Needed 20,000 times a year, this piece closes the rear of a servo motor's frame, holds a floating bearing under 202 N of radial load, keeps the encoder's housing from turning and carries its splash-proof cover. Its datum is the frame's rear face, 80 mm square with hollowed corners and a 74.4 H7 bore: the 35 x 11 mm bearing starts 5 mm before it, with a spring washer 1.7 mm high behind; four M4 cap screws clamp the bracket on an 82 mm circle, the first at 29 degrees (anticlockwise from the right, seen from behind), and four M3 screws on the same circle, the first at 61 degrees, hold the cover, which sits 7 mm behind the datum and has a 71 mm bore. The encoder's spring is screwed down 30.5 mm to either side of the axis, 14.7 mm behind the datum, four 1.8 mm wires leave at the top, one of which is earthed inside by an M4 screw, and two M2.5 screws enter the top face 9.8 mm either side of centre, 3.5 mm behind the datum. Resin in the frame ends 3 mm before the datum, and 5.9 mm before it within a 43 mm circle; on the shaft turns the encoder's collar, 16 mm across, which starts 9 mm behind the datum.

So many bosses and pockets at this volume call for a casting: A380, turned at its fits and its seal's groove.

The bearing sits in a 35 H7 bore inside a boss 41 mm across, which gives a 3 mm wall. The bore's floor lies at 7.7 mm, which sets the washer's height at 1.7 mm. Wires run in the cored room round the boss and leave by a 10 mm notch at the top.

The M4 heads sit 2.8 mm behind the datum. Being 4 mm high, they end at 6.8 mm, just below the cover's face. The sealing groove lies farther back, on the cover's spigot, and nearer the axis than the notches for those heads. Its 68.7 mm root squeezes a 1.5 mm O-ring by 23% in the 71 mm bore.

Two 7 mm posts bring the encoder's screws to 14.7 mm. The M2.5 holes in the top face are blind, so no water follows them in.

The part in FreeCAD (millimetres):

```python
"""Rear bracket.

The frame's rear face is z = 0, with z toward the encoder and y up. Sizes that end in _AT, but for RELIEF_AT,
are distances behind the motor's mounting face, which lies 104 mm before the frame's rear face.
"""

import math
import FreeCAD as App
import Part
from FreeCAD import Vector

REGISTER = 0  # the spigots that centre flange and bracket fit the frame H7/js6: 0.01 tight to 0.04 of play
COVER_PLAY = 0.07  # play of the spigot that centres the cover
LEAD_IN = 0.4
DRAFT = 1
CORE_DRAFT = 2
CLEAR = {2: 2.4, 2.5: 2.9, 3: 3.4, 4: 4.5}  # clearance holes by thread
TAP_DRILL = {2: 1.6, 2.5: 2.05, 3: 2.5, 4: 3.3}
SIDE = 80
RELIEF_AT = 24.5  # the corners are hollowed from here on, to clear the mounting bolts
RELIEF_R = 10
EDGE_R = 1.5
BOLT_CIRCLE = 82
TIE_ANGLES = [29 + 90 * k for k in range(4)]
COVER_SCREW_ANGLES = [90 - a for a in TIE_ANGLES]
NOTCH_R = 3.9  # room round a bolt's head
FLANGE_L = 15
REAR_BEARING = (15, 35, 11)  # 6202, which floats
REAR_BEARING_AT = 99
WAVE_WASHER = (29, 34.6, 0.4, 1.7)  # inside, outside, sheet, working height (3 free)
FRAME_L = 89
BRACKET_AT = FLANGE_L + FRAME_L
FRAME_REAR_BORE = 74.4
LEAD_NOTCH_W = 10
BRACKET_L = 7
TIE_SEAT = 2.8
BRACKET_SPIGOT_L = 2.5
BRACKET_POCKET = (41, 68, 5)  # inner and outer diameter, and floor
BRACKET_NOTCH_L = 3
BRACKET_HOLE = 17
BOSS_FACE = 3.2  # of the earth screw's boss
BOSS_W = 9
PLATEAU_D = 71  # centres the cover
PLATEAU_END = 10.4
PLATEAU_RECESS = (43, 63, 8.2)  # inner and outer diameter, and floor
O_RING_GROOVE = (68.7, 2, 7.6)  # root diameter, width and front flank: the ring is stretched 1% and squeezed 23%
POST_D = 7  # the encoder's tether is screwed to two posts
POST_THREAD = (5.6, 6.6)  # tapped and drilled depth
EARTH_R = 28
EARTH_ANGLE = 300  # far from the outlet, so that the earth core is the last to go taut
REAR_SEAT_FLOOR = REAR_BEARING_AT + REAR_BEARING[2] + WAVE_WASHER[3] - BRACKET_AT
HOLLOW_SHAFT_AT = 113
CLAMP_COLLAR = (16, 5.6)  # diameter, length
SHOULDER = (11.2, 0.4)  # diameter and length of the step between that collar and the encoder's own bearing
HOUSING_AT = HOLLOW_SHAFT_AT + CLAMP_COLLAR[1] + SHOULDER[1]
TETHER_T = 0.3
TETHER_AT = HOUSING_AT - TETHER_T
EAR_R = 30.5  # the tether's two ears are screwed to the bracket at this radius
EAR_ANGLES = [0, 180]
OUTLET_AT = 103
OUTLET_THREAD = (5.2, 6)  # tapped and drilled depth: blind, so that no water follows the screws
OUTLET_SCREWS = [(-9.8, 4.5), (9.8, 4.5)]
ORIGIN, Z_AXIS = Vector(0, 0, 0), Vector(0, 0, 1)


def polar(r, angle):
    return r * math.cos(math.radians(angle)), r * math.sin(math.radians(angle))


def on_circle(d, angles):
    return [polar(d / 2, a) for a in angles]


def lean(height, angle):
    """How far a drafted wall leans over that height."""
    return height * math.tan(math.radians(angle))


def outline(points, rounds=()):
    """A closed wire through the points; rounds: (index of a point, its radius)."""
    radii = dict(rounds)
    starts, ends, arcs = [], [], []
    for i, p in enumerate(points):
        if i not in radii:
            starts.append(p)
            ends.append(p)
            arcs.append(None)
            continue
        r = radii[i]
        back = (points[i - 1] - p).normalize()
        ahead = (points[(i + 1) % len(points)] - p).normalize()
        half = back.getAngle(ahead) / 2
        start = p + back * (r / math.tan(half))
        end = p + ahead * (r / math.tan(half))
        middle = p + (back + ahead).normalize() * (r / math.sin(half) - r)
        starts.append(start)
        ends.append(end)
        arcs.append(Part.Arc(start, middle, end).toShape())
    edges = []
    for i in range(len(points)):
        if arcs[i]:
            edges.append(arcs[i])
        edges.append(Part.LineSegment(ends[i], starts[(i + 1) % len(points)]).toShape())
    return Part.Wire(edges)


def half_section(*points, rounds=()):
    """A face to revolve about z, through (radius, z); rounds: (index of a point, its radius)."""
    return Part.Face(outline([Vector(r, 0, z) for r, z in points], rounds))


def body_section(z, inset):
    """The square with hollowed corners that flange, frame, bracket and cover share."""
    s, k = SIDE / 2 - inset, RELIEF_AT - inset
    points = [
        (s, k), (k, k), (k, s), (-k, s), (-k, k), (-s, k),
        (-s, -k), (-k, -k), (-k, -s), (k, -s), (k, -k), (s, -k)]
    rounds = [(i, RELIEF_R + inset if i % 3 == 1 else EDGE_R - inset) for i in range(12)]
    return outline([Vector(x, y, z) for x, y in points], rounds)


def drafted_block(length, width, r, height, angle):
    """A block with rounded corners, centred on z, that narrows from z = 0 to that height."""
    wires = []
    for z, inset in ((0, 0), (height, lean(abs(height), angle))):
        x, y = length / 2 - inset, width / 2 - inset
        points = [Vector(x, y, z), Vector(-x, y, z), Vector(-x, -y, z), Vector(x, -y, z)]
        wires.append(outline(points, [(i, r - inset) for i in range(4)]))
    return Part.makeLoft(wires, True, True)


def head_notches(angles, z):
    """Corner notches round the bolts at those angles, open to the outside."""
    size = 5 * NOTCH_R
    notch = drafted_block(size, size, NOTCH_R, BRACKET_L, -CORE_DRAFT)
    return [
        notch.translated(Vector(x + math.copysign(size / 2 - NOTCH_R, x), y + math.copysign(size / 2 - NOTCH_R, y), z))
        for x, y in on_circle(BOLT_CIRCLE, angles)]


def blind_thread(d, thread, drilled):
    """A tapped blind hole that runs down from z = 0."""
    r = TAP_DRILL[d] / 2
    return half_section(
        (0, 0), (d / 2, 0), (d / 2, -thread), (r, -thread), (r, -drilled), (0, -drilled - lean(r, 31))).revolve(ORIGIN, Z_AXIS, 360)


def on_top_face(x, z):
    return App.Placement(Vector(x, SIDE / 2, z), App.Rotation(Vector(1, 0, 0), -90))


def bracket_room():
    """Room for the leads, round the bearing's boss"""
    (_, outer, floor), rim = BRACKET_POCKET, -BRACKET_SPIGOT_L
    return half_section((0, rim), (outer / 2, rim), (outer / 2 - lean(floor - rim, 3), floor), (0, floor), rounds=[(2, 1)])


def bracket_notch():
    """The power cores leave here"""
    half, mouth = LEAD_NOTCH_W / 2, LEAD_NOTCH_W / 2 + lean(BRACKET_NOTCH_L + BRACKET_SPIGOT_L, 3)
    points = [(-mouth, -BRACKET_SPIGOT_L), (mouth, -BRACKET_SPIGOT_L), (half, BRACKET_NOTCH_L), (-half, BRACKET_NOTCH_L)]
    return Part.Face(outline([Vector(x, EARTH_R, z) for x, z in points], [(2, 2), (3, 2)]))


spigot, seat, plateau = (FRAME_REAR_BORE - REGISTER) / 2, REAR_BEARING[1] / 2, (PLATEAU_D - COVER_PLAY) / 2
inner, outer, floor = BRACKET_POCKET
nose, rim, post_top = REAR_BEARING_AT - BRACKET_AT, -BRACKET_SPIGOT_L, TETHER_AT - BRACKET_AT
(root, width, flank), (cap, wall, low) = O_RING_GROOVE, PLATEAU_RECESS
outlet_hole, post_hole = blind_thread(2.5, *OUTLET_THREAD), blind_thread(3, *POST_THREAD)


def through_hole(x, y, r):
    return Part.makeCylinder(r, post_top - nose + 2, Vector(x, y, nose - 1))


bracket = Part.makeLoft([body_section(0, 0), body_section(BRACKET_L, lean(BRACKET_L, DRAFT))], True, True)
# the frame's spigot, and the cover's with the O-ring's groove
bracket = bracket.fuse(half_section(
    (0, rim), (spigot - LEAD_IN, rim), (spigot, rim + LEAD_IN), (spigot, 0), (plateau, 0), (plateau, flank), (root / 2, flank), (root / 2, flank + width),
    (plateau, flank + width), (plateau, PLATEAU_END - LEAD_IN), (plateau - LEAD_IN, PLATEAU_END), (0, PLATEAU_END)).revolve(ORIGIN, Z_AXIS, 360)).removeSplitter()
bracket = bracket.cut(half_section(
    (cap / 2, PLATEAU_END), (cap / 2 + 0.3, low), (wall / 2 - 0.3, low), (wall / 2, PLATEAU_END), rounds=[(1, 0.8), (2, 0.8)]).revolve(ORIGIN, Z_AXIS, 360))
for x, y in on_circle(2 * EAR_R, EAR_ANGLES):
    post = Part.makeCone(POST_D / 2 + lean(post_top - low, CORE_DRAFT), POST_D / 2, post_top - low, Vector(x, y, low))
    bracket = bracket.fuse(post).removeSplitter()
    bracket = bracket.cut(post_hole.translated(Vector(x, y, post_top)))
bracket = bracket.cut(bracket_room().revolve(ORIGIN, Z_AXIS, 360))
bracket = bracket.fuse(half_section(
    (0, nose), (inner / 2, nose), (inner / 2 + lean(floor - nose, CORE_DRAFT), floor), (outer / 3 + 1, floor), (0, floor + 1),
    rounds=[(2, 1)]).revolve(ORIGIN, Z_AXIS, 360)).removeSplitter()
# boss for the earth screw
x, y = polar(EARTH_R + 1, EARTH_ANGLE)
boss = drafted_block(BOSS_W + 2, BOSS_W, 2, BOSS_FACE - floor - 0.5, 5)
boss = boss.transformed(App.Placement(Vector(x, y, floor + 0.5), App.Rotation(Z_AXIS, EARTH_ANGLE)).toMatrix())
bracket = bracket.fuse(boss).removeSplitter()
# bearing seat 35 H7, in which the outer ring floats
bracket = bracket.cut(half_section(
    (0, nose), (seat + LEAD_IN, nose), (seat, nose + LEAD_IN), (seat, REAR_SEAT_FLOOR), (BRACKET_HOLE / 2, REAR_SEAT_FLOOR),
    (BRACKET_HOLE / 2, PLATEAU_END), (0, PLATEAU_END)).revolve(ORIGIN, Z_AXIS, 360))
for notch in head_notches(TIE_ANGLES, TIE_SEAT):
    bracket = bracket.cut(notch)
bracket = bracket.cut(bracket_notch().extrude(Vector(0, SIDE / 2, 0)))
for x, y in on_circle(BOLT_CIRCLE, TIE_ANGLES):
    bracket = bracket.cut(through_hole(x, y, CLEAR[4] / 2))
for x, y in on_circle(BOLT_CIRCLE, COVER_SCREW_ANGLES):
    bracket = bracket.cut(through_hole(x, y, 3 / 2))
bracket = bracket.cut(through_hole(*polar(EARTH_R, EARTH_ANGLE), 4 / 2))
for x, y in OUTLET_SCREWS:
    bracket = bracket.cut(outlet_hole.transformed(on_top_face(x, OUTLET_AT + y - BRACKET_AT).toMatrix()))

result = bracket.removeSplitter()
Part.show(result)
```
